- Fixed half of the folding joint in a spraying drone's arm. The outer half swings 130 degrees sideways about an upright pin.
- Datum: the flat face where the halves meet, on the arm's axis.
- Inboard: a laminate tube, 36 mm bore and 40 mm outside, ends 28 mm from the face. An M3 screw enters it from below at 60 mm.
- The pin, 4 × 22 mm, stands in the plane of the face, 14.5 mm beside the axis. It must sit tight here. The other half's tongue, 9.9 mm high, turns on it.
- A union nut with an M44 × 2 thread locks the joint. Its thread lies between 17.5 and 6.5 mm inboard; from 2.5 mm inboard outward its bore is 40.1 mm.
- A 9 mm wiring loom passes through and bends as the arm folds.
- Load: 110 N of lift, 352 mm outboard, with 1 to 2 kN of clamping.
- Wet, dusty, often washed. 4,000 a year.

Almost everything here is round about the arm's axis, so the fork is turned from 7075 bar, then milled at the face. Anodised and greased, this alloy suits a thread that is used daily; bare, it would corrode in the wet and gall in the nut.

A 35.8 mm spigot, 40 mm long, is bonded into the tube with 0.1 mm of adhesive all round, and a threaded hole takes the M3 screw. Its 29.8 mm bore leaves a 3 mm wall. At the shoulder, 110 N × 380 mm = 42 N m gives about 18 MPa.

A collar 43 mm across stops the tube, and the M44 × 2 thread follows. Past it the outside drops to 40 mm to enter the nut's plain bore.

At the face, only a knuckle round the pin stands 5 mm proud; the rest is milled flat to take the clamping. A 10 mm slot takes the tongue and runs 14 mm inboard to give it room to turn. The pin's hole is 3.98 mm, a press fit.

The loom's way is 22 mm wide here and lies 2 mm off centre, away from the pin. A 2.5 mm hole in the collar takes a pin spanner.

The model, in build123d:

```python
"""Hinge fork."""

from math import radians, tan
from build123d import *

PIVOT_X, PIVOT_Y = 303, 14.5  # the pin, from the aircraft's centre and from the arm's axis; it lies under the union nut
STUB_SCREW_X = 243
HINGE_R = 20
HINGE_THREAD = 44
THREAD_RELIEF = 3.15
BAND_X = -18
FORK_THREAD = (-6, BAND_X + THREAD_RELIEF)
HINGE_DRILL, HINGE_WAY_D, HINGE_WAY_Y = 17, 22, -2  # cable way
KNUCKLE = 5
KNUCKLE_ROUND = 4
RELIEF = 14
SLOT = 10
PIN_D = 4
FORK_BORE = 29.8
FORK_BORE_TO = -18
FORK_OUTSIDE = [(17.4, -68), (17.9, -67.5), (17.9, -28), (21.5, -28), (21.5, BAND_X), (20.6, BAND_X), (20.6, FORK_THREAD[1]), (HINGE_THREAD / 2, FORK_THREAD[1]),
                (HINGE_THREAD / 2, FORK_THREAD[0] - 1.4), (20.6, FORK_THREAD[0]), (HINGE_R, FORK_THREAD[0] + 0.6), (HINGE_R, KNUCKLE)]
SPANNER_HOLE_D = 2.5
FORK_SPANNER_X = -23
UP, DOWN = (0, 0, 1), (0, 0, -1)


def outline(points, rounds=0, plane=Plane.XY):
    """A polygon with rounded corners."""
    rounds = rounds if isinstance(rounds, list) else [rounds] * len(points)
    turning = sum(a[0] * b[1] - b[0] * a[1] for a, b in zip(points, points[1:] + points[:1]))
    with BuildSketch(plane) as sketch:
        Polygon(*(points if turning > 0 else points[::-1]), align=None)
        for corner, radius in zip(points, rounds):
            if radius:
                fillet(sketch.vertices().sort_by_distance((*corner, 0))[0], radius)
    return sketch.sketch


def turned(profile, axis=Plane.XY, mode=Mode.ADD):
    """Revolves (radius, height) points about the plane's normal."""
    section = Plane(axis.origin, x_dir=axis.x_dir, z_dir=-axis.y_dir)
    revolve(outline(profile, plane=section), Axis(axis.origin, axis.z_dir), mode=mode)


def post(d, at, along, length, taper=0, mode=Mode.ADD):
    """A round boss that starts at a point."""
    turned([(0, 0), (d / 2, 0), (d / 2 - length * tan(radians(taper)), length), (0, length)], Plane(at, z_dir=along), mode)


def hole(d, at, along, depth, taper=0):
    post(d, at, along, depth, taper, Mode.SUBTRACT)


def cross_hole(d, at, along, length):
    hole(d, Vector(at) - Vector(along) * length / 2, along, length)


def block(x, y, z, mode=Mode.ADD):
    """A box between pairs of coordinates."""
    with Locations([tuple(sum(pair) / 2 for pair in (x, y, z))]):
        Box(*(abs(b - a) for a, b in (x, y, z)), mode=mode)


def pierce(points, d):
    with Locations(points):
        Circle(d / 2, mode=Mode.SUBTRACT)


def knuckle_waste(way):
    """What is milled off a hinge half beyond its end face, leaving the knuckle, round which the arm's loom bends."""
    near, r = PIVOT_Y - KNUCKLE, KNUCKLE_ROUND
    corners = [(0, -25), (KNUCKLE + 1, -25), (KNUCKLE + 1, near + r), (KNUCKLE - r, near + r), (KNUCKLE - r, near), (0, near)]
    with BuildSketch() as waste:
        add(outline([(way * x, y) for x, y in corners]))
        pierce([(way * (KNUCKLE - r), near + r)], 2 * r)
    extrude(waste.sketch, 25, both=True, mode=Mode.SUBTRACT)


start = FORK_OUTSIDE[0][1]
with BuildPart() as part:
    turned(FORK_OUTSIDE + [(HINGE_DRILL / 2, KNUCKLE), (HINGE_DRILL / 2, FORK_BORE_TO), (FORK_BORE / 2, FORK_BORE_TO), (FORK_BORE / 2, start)], Plane.YZ)
    knuckle_waste(1)
    hole(HINGE_WAY_D, (0, HINGE_WAY_Y, 0), (-1, 0, 0), -FORK_BORE_TO)
    block((-RELIEF, KNUCKLE), (0, 25), (-SLOT / 2, SLOT / 2), Mode.SUBTRACT)
    cross_hole(PIN_D - 0.02, (0, PIVOT_Y, 0), UP, 2 * HINGE_R)
    hole(3, (STUB_SCREW_X - PIVOT_X, 0, 0), DOWN, HINGE_R)
    hole(SPANNER_HOLE_D, (FORK_SPANNER_X, 0, 0), UP, 25)

result = part.part
```
